- Job: last piece of a small planetary gearbox. It gathers the torque of three planets and passes it to a wheel's plug-in axle.
- Datum: the plane where the wheel's coupler meets the gearbox; Z runs inward.
- Bearing: nylon bore from Z = 0.2 to 17.7 mm, 7.8 across at the outer end, widening inward by 0.6 degrees a side.
- Behind it: a chamber 17 across. The acetal planets lie from Z = 19.3 to 22.3 on radius 6, with 2.7 mm bores. The next carrier's face is at 22.5.
- Axle: a cross, 4.8 across with 1.85 arms, reaching Z = 15.8. Ribs on its arms, 4.92 across, reach Z = 8.3 and take up the socket's play. Its collar is 5.4 across and 0.8 deep. Sprung barbs, 5.6 across, catch at Z = 14.
- Load: 0.2 N m with the wheel blocked; 264 rpm free; 2.5 N of weight on the wheel, 20 mm outside the datum.
- Greased. 12,000 a year.

Everything here slides or snaps in, so I mould it in acetal, which runs well in the nylon bearing. The planets are acetal too, so their studs depend on the grease.

A 16 mm disc, 1.2 thick, carries three 2.5 mm studs. At 0.2 N m each takes 0.2 / (3 x 0.006) = 11 N, which bends it to about 12 MPa. The studs end 0.1 mm short of the next carrier.

The journal is 17.8 mm long, to use the whole bearing against the wheel's overhang. It tapers from about 8 to 7.6 mm, as the bore does, with 0.2 of play.

Inside, a 4.9 mm cross socket ends in a shoulder at Z = 13.75. This is 0.25 short of the barbs, so they click home even when the end play is taken up. Behind it a round bore gives them room and leaves about 1 mm of wall. Two short cores meet at the shoulder.

The model, in CadQuery:

```python
"""Output carrier. The second carrier, with the journal and the cross socket that takes the wheel's axle.
Here z = 0 is the front of its disc, at the brief's Z = 17.9, and z runs outward, towards the wheel."""

import math
import cadquery as cq

TRACK = 176
PITCH = 8
LAYER = [64 - PITCH * k for k in range(5)]  # distances from the car's middle; MEET_Z, CASE_FRONT and OUTPUT_Z count outward from the second, the gearbox's mounting plane
DRAFT = 0.6
LEAD_IN = 0.5
LEAD_ANGLE = 30
SOCKET_D, SOCKET_W = 4.9, 1.95  # a slip fit on the cross axle, 0.05 a side
BARB_D = 5.6
BARB_AT = 14
CATCH_AT = BARB_AT - 0.25  # the shoulders stand short of the barbs, so that these click even when the gears' end play is taken up
STOP_D, STOP_H, SOCKET_TURN = 5.4, 0.8, 45  # the wheel axle's collar, each side of its middle
HUB_H = 8
COUPLER_L = 12
MODULE = 0.4
SUN = 10
PLANET = 20
PLANETS = 3
ORBIT = MODULE * (SUN + PLANET) / 2
GEAR_W, STUD_D, CARRIER_D, CARRIER_T, END_PLAY = 3, 2.5, 16, 1.2, 0.2
THRUST_PLAY = 0.1  # under each carrier's studs
JOURNAL_D = 7.6
MEET_Z = TRACK / 2 - HUB_H - COUPLER_L - LAYER[1]  # where the coupler begins
CASE_FRONT = -4
CASE_WALL = 1.7
OUTPUT_Z = CASE_FRONT - CASE_WALL - END_PLAY  # front of the output carrier's disc


def lean(height):
    """What a drafted wall gives way over that height."""
    return height * math.tan(math.radians(DRAFT))


def cross(plane, across, arm):
    """The outline of a cross with round ends, drawn on a workplane."""
    r, h = across / 2, arm / 2
    tip = math.sqrt(r**2 - h**2)
    return (
        plane.moveTo(tip, -h)
        .threePointArc((r, 0), (tip, h))
        .lineTo(h, h)
        .lineTo(h, tip)
        .threePointArc((0, r), (-h, tip))
        .lineTo(-h, h)
        .lineTo(-tip, h)
        .threePointArc((-r, 0), (-tip, -h))
        .lineTo(-h, -h)
        .lineTo(-h, -tip)
        .threePointArc((0, -r), (h, -tip))
        .lineTo(h, -h)
        .close()
    )


def axle_socket(depth):
    """The room of one half of the wheel axle, from its middle along z: the collar's seat, a flared mouth and the cross."""
    seat = STOP_H + 0.05
    flare = 2 * LEAD_IN * math.tan(math.radians(LEAD_ANGLE))
    turned = cq.Workplane("XY").transformed(rotate=(0, 0, SOCKET_TURN))

    collar = cq.Workplane("XY").workplane(offset=-1).circle(STOP_D / 2 + 0.15).extrude(seat + 1)
    mouth = cross(turned.workplane(offset=seat), SOCKET_D + flare, SOCKET_W + flare)
    mouth = cross(mouth.workplane(offset=LEAD_IN), SOCKET_D, SOCKET_W).loft()
    socket = cross(
        cq.Workplane("XY", origin=(0, 0, seat + LEAD_IN)).transformed(rotate=(0, 0, SOCKET_TURN)),
        SOCKET_D,
        SOCKET_W,
    ).extrude(depth - seat - LEAD_IN)
    return collar.union(mouth).union(socket)


def carrier_disc():
    """A disc under z = 0 with the three planet studs behind it."""
    studs = (
        cq.Workplane("XY", origin=(0, 0, -CARRIER_T))
        .polarArray(ORBIT, 0, 360, PLANETS)
        .circle(STUD_D / 2)
        .extrude(-(GEAR_W + 2 * END_PLAY - THRUST_PLAY))
    )
    return (
        cq.Workplane("XY")
        .circle(CARRIER_D / 2)
        .extrude(-CARRIER_T)
        .union(studs)
        .faces("<Z")
        .edges()
        .chamfer(0.3)
    )


SHOULDER_Z = MEET_Z - CATCH_AT - OUTPUT_Z

length = MEET_Z - END_PLAY / 2 - OUTPUT_Z
journal = (
    cq.Workplane(obj=cq.Solid.makeCone(JOURNAL_D / 2 + lean(length), JOURNAL_D / 2, length))
    .faces(">Z")
    .edges()
    .chamfer(0.3)
)
socket = (
    axle_socket(CATCH_AT)
    .rotate((0, 0, 0), (1, 0, 0), 180)
    .translate((0, 0, MEET_Z - OUTPUT_Z))
)
barb_room = cq.Workplane(
    obj=cq.Solid.makeCone(
        BARB_D / 2 + 0.25, BARB_D / 2 + 0.15, SHOULDER_Z + CARRIER_T, pnt=cq.Vector(0, 0, -CARRIER_T)
    )
)  # room for the axle's barbs

result = carrier_disc().union(journal).cut(socket).cut(barb_room)
```
